From its front face as datum, this core of a keyed 13 mm hand-drill chuck takes 13 mm shanks 32 mm deep, seats at 61 mm on a 19 mm spindle shoulder with a 14 mm long 1/2-20 UNF thread, and takes an M6 x 20 screw (head 10 x 4 mm) from the front. Three round 8.37 mm jaws slide at 15° to the axis, crossing the front face 2.3 mm out, driven by a two-piece nut from 21.98 to 35.43 mm (bore 28.1 mm, 23.2 mm behind 27.5 mm) that thrusts back with 5.4 kN, inside a 40.1 mm sleeve with a 19.3 mm rear hole ending at 56.5 mm. Midway between jaws, 16.5 mm back, a key with a 5.9 x 5.6 mm pilot and its shoulder 15 mm from the axis applies 8 N·m; 100,000 a year, in swarf and damp.

The jaws wedge outward against the nose while the nut pushes back, so one piece should carry both forces. I turn it from 42CrMo4 bar and harden the nose and key holes against wear.

- **Nut:** it runs between the nose's shoulder and a 36 mm flange, 13.6 mm apart, which leaves 0.15 mm of play. A 28 mm land centres it, and a 22 mm groove clears its thread.
- **Jaw bores:** 8.4 mm, drilled from the rear. The flange's back is coned at 15° so the drill meets it squarely, and the 17.5 mm neck lets the whole drill land on that face.
- **Key holes:** three, 6 mm across and blind, with chamfered mouths.
- **Mount:** 16 mm of full thread plus 3 mm for the tap's lead, so the spindle seats on its shoulder.
- **Screw:** a 10.5 mm counterbore sinks the head to the floor of the 13.5 mm bit bore.

The model, in CadQuery:

```python
"""Body."""

import cadquery as cq
from math import radians, tan

JAWS = 3
EDGE, LEAD_IN, DRILL_POINT = 0.3, 0.5, 118
NOSE_D, FACE_D, CONE_Z, NOSE_Z = 30, 22, 4.8, 21.9
BORE_D, BORE_Z = 13.5, 32  # as deep as the open jaws grip
LAND_D = 28  # centres the nut
GROOVE_D, GROOVE_Z, THRUST_Z = 22, 24, 35.5  # the nut runs between the nose's shoulder and the thrust face
FLANGE_D, FLANGE_Z = 36, 38.5
NECK_D, TAIL_D, TAIL_Z, BODY_L = 17.5, 19, 45, 61
MOUNT_D = 12.7
MOUNT_DEPTH, TAP_LEAD, TAP_DRILL_D, TAP_DRILL_DEPTH = 16, 3, 11.5, 21  # full thread, and the tap's lead beyond it
SCREW_HOLE_D, SCREW_SEAT_D, SCREW_SEAT_Z = 6.6, 10.5, 36  # ISO 273 and a counterbore for M6
KEY_HOLE_D, KEY_HOLE_MOUTH, KEY_HOLE_Z, KEY_HOLE_DEPTH = 6, 6.6, 16.5, 5.6
JAW_BORE_D = 8.4
JAW_ANGLE = 15
JAW_AXIS_R = 2.3  # where a jaw's axis crosses the nose face
SLOPE, POINT = tan(radians(JAW_ANGLE)), tan(radians(90 - DRILL_POINT / 2))
NECK_Z = FLANGE_Z + (FLANGE_D - NECK_D) / 2 * SLOPE  # the flange's back is square to the jaw bores
JAW_AXIS = cq.Plane(origin=(JAW_AXIS_R, 0, 0), xDir=(0, 1, 0), normal=(SLOPE, 0, 1))
NOSE = [(FACE_D / 2, 0), (NOSE_D / 2, CONE_Z), (NOSE_D / 2, NOSE_Z - EDGE), (NOSE_D / 2 - EDGE, NOSE_Z)]
GROOVE = [(LAND_D / 2, NOSE_Z), (LAND_D / 2, GROOVE_Z - EDGE), (LAND_D / 2 - EDGE, GROOVE_Z), (GROOVE_D / 2, GROOVE_Z), (GROOVE_D / 2, THRUST_Z), (FLANGE_D / 2, THRUST_Z)]
TAIL = [(FLANGE_D / 2, FLANGE_Z), (NECK_D / 2, NECK_Z), (TAIL_D / 2, TAIL_Z), (TAIL_D / 2, BODY_L - LEAD_IN), (TAIL_D / 2 - LEAD_IN, BODY_L)]


def drilled(d, depth):
    """A blind hole along +Z, with the drill's point."""
    return (
        cq.Workplane("XZ")
        .polyline([(0, 0), (d / 2, 0), (d / 2, depth), (0, depth + d / 2 * POINT)])
        .close()
        .revolve(360, (0, 0, 0), (0, 1, 0))
    )


body = (
    cq.Workplane("XZ")
    .polyline([(0, 0), *NOSE, *GROOVE, *TAIL, (0, BODY_L)])
    .close()
    .revolve(360, (0, 0, 0), (0, 1, 0))
)

# bit bore, screw hole and mount
body = (
    body.faces("<Z").workplane()
    .cboreHole(SCREW_SEAT_D, BORE_D, BORE_Z, SCREW_SEAT_Z)
    .faces(">Z").workplane()
    .hole(SCREW_HOLE_D)
    .faces(">Z").workplane()
    .cskHole(MOUNT_D, MOUNT_D + 2 * LEAD_IN, 90, MOUNT_DEPTH + TAP_LEAD)
)
tap_drill = drilled(TAP_DRILL_D, TAP_DRILL_DEPTH).rotate((0, 0, 0), (1, 0, 0), 180)
body = body.cut(tap_drill.translate((0, 0, BODY_L)))

# jaw bores, and the key holes between them
jaw_bore = cq.Workplane(JAW_AXIS).circle(JAW_BORE_D / 2).extrude(BODY_L)
body = body.cut(cq.Workplane("XY").polarArray(0, 0, 360, JAWS).eachpoint(jaw_bore.val()))

key_hole = drilled(KEY_HOLE_D, KEY_HOLE_DEPTH)
key_mouth = cq.Workplane(obj=cq.Solid.makeCone(KEY_HOLE_MOUTH / 2, 0, KEY_HOLE_MOUTH / 2))
key_places = cq.Workplane("XY", origin=(0, 0, KEY_HOLE_Z)).polarArray(NOSE_D / 2, 180 / JAWS, 360, JAWS)
for tool in (key_hole, key_mouth):
    body = body.cut(key_places.eachpoint(tool.rotate((0, 0, 0), (0, 1, 0), -90).val(), True))

result = body
```
